We need 300 a year of the cover that carries the camera and video antenna on a palm-sized indoor quadcopter. Heights are from the frame's top face, y forward from mid-aircraft, in millimetres.

The frame offers a round recess at y 23, 3.5 across, and a slot at y −23, 3.5 by 3.9 lengthwise. Both are 0.9 deep, with M2 thread-forming screws coming up to z 3.1.

The camera is 14 wide and 11 high, with its pivot at y 5.3, z 15 and an M2 × 3 screw each side. Its 7.9 lens reaches 10.6 ahead and tilts 0 to 25° up.

The antenna's brass sleeve is 3 by 7.7, with its foot at y −9.7, z 8.3. It rises rearward at 35°, with a 0.9 cable at its foot.

The flight board lies beneath, its corners reaching y ±20.6 at z 2 to 3.6. Its screw heads at y ±18, 4 across, rise to z 6. An aerial wire stands inside at x −5.3, y −5, up to z 21.6. The aircraft weighs up to 35 g and will sometimes land upside down.

A thin domed shell with posts and an antenna seat inside would need a complicated mould. Powder printing in PA12, posts down, makes it in one piece; tumbling smooths it.

- The cheeks are 0.9 mm thick and 14 mm apart, so the camera screws draw them against the case and hold the tilt by friction. Each screw keeps 2.1 mm of thread in the camera.
- The lens opening is 8.3 mm wide, 0.2 clear a side. Its ends stop the tilt just beyond 0 and 25°.
- Two 4 mm posts end in 3.3 mm feet. A 1.6 mm pilot gives each M2 screw 4 mm of thread, two diameters. The bore runs on through the top, so loose powder can get out.
- The antenna sleeve is glued into a half-round trough with 0.05 mm of room a side. Its foot rests on a heel, notched 1.2 mm for the cable.
- The crown is 1 mm thick. Round the antenna hole, a rib 8 mm wide thickens it to 2.3.

The model, in build123d:

```python
"""Canopy. Here z 0 is the ground under the standing aircraft, 12.7 below the frame's top face."""

import math
from build123d import *

POST_Y = 23                      # canopy posts
FRAME_Z = 11                     # underside of the frame
WEB_T = 1.7
FOOT_D, FOOT_H, FOOT_PLAY = 3.3, 0.9, 0.2       # locates a canopy post and gives its screw two diameters of thread
M2_CLEAR = 2.2
M2_PILOT = 1.6
LEAD_IN = 0.3
CANOPY_W, CHEEK_T, HOOD_T = 15.8, 0.9, 1
CANOPY_ROWS = [                  # y, height of the crown, height at the cheeks
    (-21, 20.7, 20.4), (-18, 21.9, 20.8), (-15, 25.4, 22.6), (-12, 30.5, 25.7), (-9, 35.1, 30.5),
    (-6, 37.6, 34.3), (-3, 38.6, 35.8), (0, 38.9, 36.1), (3, 38.6, 35.6), (6, 37.7, 33.8),
    (9, 35.6, 29.8), (12, 31.3, 25.2), (15, 24.9, 21.2), (18, 21.4, 19.8), (21, 20.7, 20.4)]
SHOULDER_Y, TAPER_AT, NECK_AT = 8.3, (6.6, 13.3), (2.2, 20.9)
CHEEK_Z = 19.4
CHEEK_EDGE = [(0, 28), (1.8, 23), (8.3, CHEEK_Z)]
POST_D, POST_TOP, POST_BORE, POST_THREAD = 4, 20.7, 2, 5
LENS_OPENING, ANTENNA_HOLE = 8.3, 4.8
SPINE_W, SPINE_T, SPINE_FROM, SPINE_Z = 8, 2.3, -8, 19       # rib under the tail, round the antenna hole
PIVOT_Y, PIVOT_Z = 5.3, 27.7
TILT, TILT_MIN, TILT_MAX = 20, 0, 25       # the ends of the lens opening are the stops
CAMERA_FRONT = 1.8
LENS_REACH = 10.6
ANTENNA_FOOT, ANTENNA_RISE = (0, -9.7, 21), 35
SLEEVE_D = 3
SLEEVE_L = 7.7
CRADLE_L, CRADLE_T, GLUE_PLAY, COAX_NOTCH = 4.5, 0.9, 0.1, 1.2       # the sleeve is glued into a trough, with its foot on a heel
ON_BASE = (Align.CENTER, Align.CENTER, Align.MIN)
HANGING = (Align.CENTER, Align.CENTER, Align.MAX)
WEB_Z = FRAME_Z + WEB_T


def hood(wall=0.0):
    """The solid under the canopy's skin, or under its lining if a wall is given."""
    half, floor, last = CANOPY_W / 2, WEB_Z + 2, len(CANOPY_ROWS) - 1
    with BuildPart() as solid:
        for k, (y, crown, side) in enumerate(CANOPY_ROWS):
            a, b = CANOPY_ROWS[max(k - 1, 0)], CANOPY_ROWS[min(k + 1, last)]
            slopes = [(b[i] - a[i]) / (b[0] - a[0]) for i in (1, 2)]
            across = 2 * (crown - side) / half
            top = crown - wall * math.hypot(1, slopes[0])
            low = side - wall * math.hypot(1, slopes[1], across)
            reach = half + 0.5 + wall
            drop = (top - low) * (reach / half) ** 2
            with BuildSketch(Plane.XZ.offset(-y)):
                with BuildLine():
                    Bezier((-reach, top - drop), (0, top + drop), (reach, top - drop))
                    Polyline((reach, top - drop), (reach, floor - wall), (-reach, floor - wall), (-reach, top - drop))
                make_face()
        loft()
    return solid.part


def canopy_plan(inset=0.0):
    half = CANOPY_W / 2 - inset
    taper, neck = (TAPER_AT[0] - 1.15 * inset, TAPER_AT[1]), (NECK_AT[0] - 1.15 * inset, NECK_AT[1])
    with BuildSketch() as plan:
        with BuildLine():
            Line((half, -SHOULDER_Y), (half, SHOULDER_Y))
            for s in (1, -1):
                TangentArc((half, s * SHOULDER_Y), (taper[0], s * taper[1]), tangent=(0, s))
                Polyline((taper[0], s * taper[1]), (neck[0], s * neck[1]), (0, s * neck[1]))
            mirror(about=Plane.YZ)
        make_face()
    return plan.sketch


def antenna_place():
    """The sleeve's foot, with z along the antenna."""
    return Pos(*ANTENNA_FOOT) * Rot(90 - ANTENNA_RISE, 0, 0)


def camera_place(tilt=TILT):
    """The pivot, with y along the line of sight."""
    return Pos(0, PIVOT_Y, PIVOT_Z) * Rot(tilt, 0, 0)


skin, lining, deep_lining, outline, inside = hood(), hood(HOOD_T), hood(SPINE_T), canopy_plan(), canopy_plan(CHEEK_T)
with BuildPart() as cheeks:
    extrude(outline, amount=50)
    extrude(inside, amount=50, mode=Mode.SUBTRACT)
    with BuildSketch(Plane.YZ):
        with BuildLine():
            Spline(*CHEEK_EDGE, tangents=[(0, -1), (1, 0)])
            Polyline(CHEEK_EDGE[-1], (POST_Y, CHEEK_Z), (POST_Y, 45), (0, 45), CHEEK_EDGE[0])
        make_face()
    extrude(amount=CANOPY_W, both=True, mode=Mode.INTERSECT)
with BuildPart() as spine:
    with Locations((0, SPINE_FROM, SPINE_Z)):
        Box(SPINE_W, POST_Y, 30, align=(Align.CENTER, Align.MAX, Align.MIN))
    add(deep_lining, mode=Mode.SUBTRACT)
with BuildPart() as cradle:
    with Locations(antenna_place() * Pos(0, 0, -CRADLE_T)):
        Cylinder(SLEEVE_D / 2 + CRADLE_T, CRADLE_T + SLEEVE_L, align=ON_BASE)
    split(bisect_by=Plane(antenna_place() * Plane.XZ.location), keep=Keep.TOP)
with BuildPart() as room:
    add(lining)
    add(cheeks.part, mode=Mode.SUBTRACT)
    add(spine.part, mode=Mode.SUBTRACT)
    add(cradle.part, mode=Mode.SUBTRACT)
with BuildPart() as canopy:
    add(skin)
    add(room.part, mode=Mode.SUBTRACT)
    extrude(outline, amount=50, mode=Mode.INTERSECT)
    with BuildSketch(Plane.XY.offset(WEB_Z)):
        with PolarLocations(POST_Y, 2, 90):
            Circle(POST_D / 2)
    extrude(amount=POST_TOP - WEB_Z)
    with BuildSketch(Plane.XY.offset(SPINE_Z)):
        with PolarLocations(POST_Y, 2, 90):
            Polygon((0, -POST_D / 2), (0, POST_D / 2), (NECK_AT[1] - POST_Y, NECK_AT[0]), (NECK_AT[1] - POST_Y, -NECK_AT[0]), align=None)
    extrude(amount=POST_TOP - SPINE_Z)
    with PolarLocations(POST_Y, 2, 90):
        with Locations((0, 0, WEB_Z - FOOT_H)):
            Cone(FOOT_D / 2 - FOOT_PLAY, FOOT_D / 2, LEAD_IN, align=ON_BASE)
            with Locations((0, 0, LEAD_IN)):
                Cylinder(FOOT_D / 2, FOOT_H - LEAD_IN, align=ON_BASE)
            Cylinder(M2_PILOT / 2, FOOT_H + POST_THREAD, align=ON_BASE, mode=Mode.SUBTRACT)
        with Locations((0, 0, WEB_Z + POST_THREAD)):
            Cylinder(POST_BORE / 2, POST_TOP, align=ON_BASE, mode=Mode.SUBTRACT)
    for reach in (CAMERA_FRONT + 2, LENS_REACH + 6):
        with BuildSketch(Plane(camera_place((TILT_MIN + TILT_MAX) / 2) * Plane.XZ.offset(-reach).location)):
            SlotCenterToCenter(2 * reach * math.tan(math.radians(TILT_MAX - TILT_MIN) / 2), LENS_OPENING, rotation=90)
    loft(mode=Mode.SUBTRACT)
    with BuildSketch(Plane(antenna_place())):
        with Locations((0, (ANTENNA_HOLE - SLEEVE_D) / 2)):
            Circle(ANTENNA_HOLE / 2)
        Rectangle(ANTENNA_HOLE, ANTENNA_HOLE, align=(Align.CENTER, Align.MAX), mode=Mode.SUBTRACT)
        Circle((SLEEVE_D + GLUE_PLAY) / 2)
    extrude(amount=CRADLE_L, mode=Mode.SUBTRACT)
    with BuildSketch(Plane(antenna_place()).offset(CRADLE_L)):
        with Locations((0, (ANTENNA_HOLE - SLEEVE_D) / 2 - GLUE_PLAY)):
            Circle(ANTENNA_HOLE / 2)
    extrude(amount=SLEEVE_L, mode=Mode.SUBTRACT)
    with Locations(antenna_place()):
        Cylinder(COAX_NOTCH / 2, CRADLE_T, align=HANGING, mode=Mode.SUBTRACT)
    with BuildSketch(Plane.YZ):
        with Locations((PIVOT_Y, PIVOT_Z)):
            Circle(M2_CLEAR / 2)
    extrude(amount=CANOPY_W, both=True, mode=Mode.SUBTRACT)

result = canopy.part
```
